The driven end of a welding positioner, its headstock, stands on a steel column. This piece closes the column and gives the headstock its seat.

Datum is the column's centre, with x along the positioner's axis, away from the tailstock.

- Below: box section, 200 mm along x and 250 mm across, 8 mm wall, outer corners of 16 mm. A tie beam bolts to the column's face toward the tailstock, down by the foot. Its end plate stops 516 mm below this piece, so it sets no limit here.
- Above: the headstock's sole on thin shims, held by four M12 screws at x -51 and +31, y ±62. They enter from above, and their far side can't be reached.
- Load: up to 1,000 N m about the x axis, plus the weight of the headstock and half a loaded cradle.
- The seat must be flat and square to the column in the finished structure.
- 400 a year.

With no access from below, the screws need threads in the piece itself, and that sets its thickness. The torque pulls on the two screws of one side with 1,000 / 0.124 / 2 = 4 kN each. Eighteen millimetres of mild steel give an M12 one and a half diameters of thread.

The plate is laser cut from 20 mm S235 and welded to the column. Welding pulls it out of flat, so 2 mm are faced off afterwards, and the four holes are tapped in the same state.

It measures 216 mm along x and 266 mm across, which leaves a ledge of 8 mm all round the column. The corners have a radius of 24 mm, so that the ledge stays as wide round the tube's 16 mm corners.

The weld sets that ledge. One of 2 mm would take a fillet of 1.4 mm throat, where a structural weld needs at least 3 mm, and a side flush with the column would take no fillet at all. Eight millimetres take a fillet of 5 mm leg and 3.5 mm throat, and leave 3 mm beside it.

The model, in build123d:

```python
"""Head column top."""

import math
from collections import namedtuple
from functools import cache
from build123d import *

STOCK = 3  # a facing cut clears ten times this above its level
LEAD = 0.5  # lead-in chamfer
FACING = 2  # milled off a weldment's seat after welding
PITCH = {3: 0.5, 4: 0.7, 5: 0.8, 6: 1, 8: 1.25, 10: 1.5, 12: 1.75, 16: 2}
COLUMN, COLUMN_X, COLUMN_PLATE = (200, 250, 8, 16), (-15, 1515), 20  # box sections are (wide, high, wall, corner)
COLUMN_LEDGE = 8  # of the top plate all round the column, for a fillet weld of 5 mm leg
HEAD_BOLTS = ((1464, 1546), (-62, 62))
TAIL_BOLTS = ((-44, 44), (-96, 96))


def point(axis, level, u=0, v=0):
    return Vector({"X": (level, u, v), "Y": (u, level, v), "Z": (u, v, level)}[axis[-1]])


def sign(way):
    return -1 if way[0] == "-" else 1


def toward(way):
    return point(way, sign(way))


def seat(way, level, at=(0, 0), turn=0):
    """The place of a part whose own z points that way; its own x lies along u, turned toward v."""
    return Location(Plane(point(way, level, *at), x_dir=point(way, 0, *polar(1, turn)), z_dir=toward(way)))


def polar(radius, angle, about=(0, 0)):
    return about[0] + radius * math.cos(math.radians(angle)), about[1] + radius * math.sin(math.radians(angle))


def grid(us, vs):
    return [(u, v) for u in us for v in vs]


def both(value):
    return -value, value


def outline(corners):
    turning = sum(a[0] * b[1] - a[1] * b[0] for a, b in zip(corners, corners[1:] + corners[:1]))
    with BuildSketch() as sketch:
        Polygon(*[c[:2] for c in corners[::1 if turning > 0 else -1]], align=None)
        for u, v, radius in (c for c in corners if len(c) > 2 and c[2]):
            fillet(sketch.vertices().sort_by_distance((u, v, 0))[0], radius)
    return sketch.sketch


def oblong(us, vs, radius=0):
    return outline([(us[0], vs[0], radius), (us[1], vs[0], radius), (us[1], vs[1], radius), (us[0], vs[1], radius)])


def discs(diameter, spots=((0, 0),)):
    with BuildSketch() as sketch:
        with Locations(*spots):
            Circle(diameter / 2)
    return sketch.sketch


def slab(axis, start, end, sketch, draft=0, edge=0, mode=Mode.ADD):
    """Extrudes a sketch along an axis, with draft, and rounds the far edge."""
    way = point(axis, end - start)
    plane = {"X": Plane.YZ.offset(start), "Y": Plane.XZ.offset(-start), "Z": Plane.XY.offset(start)}[axis]
    solids = []
    for face in (plane * sketch).faces():
        face = face if face.normal_at().dot(way) > 0 else -face
        solid = Solid.extrude(face, way)
        if draft:
            sides = [f for f in solid.faces() if abs(f.normal_at().dot(way.normalized())) < 0.01]
            solid = solid.draft(sides, Plane(plane.origin, z_dir=way), draft)
        if edge:
            solid = solid.fillet(edge, solid.faces().sort_by(Axis((0, 0, 0), way))[-1].edges())
        solids.append(solid)
    add(solids, mode=mode)


def rod(axis, start, end, diameter, spots=((0, 0),), mode=Mode.ADD):
    slab(axis, start, end, discs(diameter, spots), mode=mode)


Cut = namedtuple("Cut", "kind way level spots size depth through", defaults=((), 0, 0, False))


def faced(way, level):
    return [Cut("face", way, level)]


def tapped(way, level, spots, size, depth, through=False):
    return [Cut("tap", way, level, spots, size, depth, through)]


def cut_solids(cut):
    """What a feature takes away."""
    kind, way, level, spots, size, depth, through = cut
    with BuildPart() as part:
        if kind == "face":
            slab(way[1], level, level + sign(way) * 10 * STOCK, oblong(both(3000), both(3000)))
        elif isinstance(size, tuple):
            for u, v in spots:
                slab(way[1], level, level - sign(way) * depth, oblong((u - size[0] / 2, u + size[0] / 2), (v - size[1] / 2, v + size[1] / 2), size[2]))
        else:
            r = size / 2
            mouth = [(r + LEAD, 0), (r, -LEAD)] if kind in ("bore", "ream") else [(r, 0)]
            core, more = (r - PITCH[size] / 2, 2 * PITCH[size]) if kind == "tap" else (r - 0.1, 1)
            floor = [(0, -depth - r * math.tan(math.radians(31)) * (kind == "drill" and not through))]
            if kind in ("tap", "ream") and not through:
                floor = [(core, -depth), (core, -depth - more), (0, -depth - more - core * math.tan(math.radians(20)))]
            hole = Solid.revolve((Plane.XZ * outline([(0, 0), *mouth, (r, -depth), *floor])).face(), 360, Axis.Z)
            return [seat(way, level, spot) * hole for spot in spots]
    return part.solids()


def machine(cuts):
    for cut in cuts:
        add(cut_solids(cut), mode=Mode.SUBTRACT)


def plate(sketch, thick, holes=(), cuts=()):
    """A flat piece on z = 0; holes: (diameter, spots), cut with the outline."""
    with BuildPart() as part:
        slab("Z", 0, thick, sketch)
        for diameter, spots in holes:
            rod("Z", 0, thick, diameter, spots, Mode.SUBTRACT)
        machine(cuts)
    return part.part


def shifted(spots, by):
    return [(u + by[0], v + by[1]) for u, v in spots]


COLUMN_TOP = COLUMN_PLATE - FACING
STOCK_HOLES = [shifted(grid(*bolts), (-x, 0)) for bolts, x in zip((TAIL_BOLTS, HEAD_BOLTS), COLUMN_X)]
TAIL_TOP_CUTS, HEAD_TOP_CUTS = (faced("+Z", COLUMN_TOP) + tapped("+Z", COLUMN_TOP, holes, 12, COLUMN_TOP, True) for holes in STOCK_HOLES)


def column_top(cuts=()):
    return plate(oblong(both(COLUMN[0] / 2 + COLUMN_LEDGE), both(COLUMN[1] / 2 + COLUMN_LEDGE), COLUMN[3] + COLUMN_LEDGE), COLUMN_PLATE, cuts=cuts)


@cache
def make_head_column_top():
    return column_top(HEAD_TOP_CUTS)


result = make_head_column_top()
```
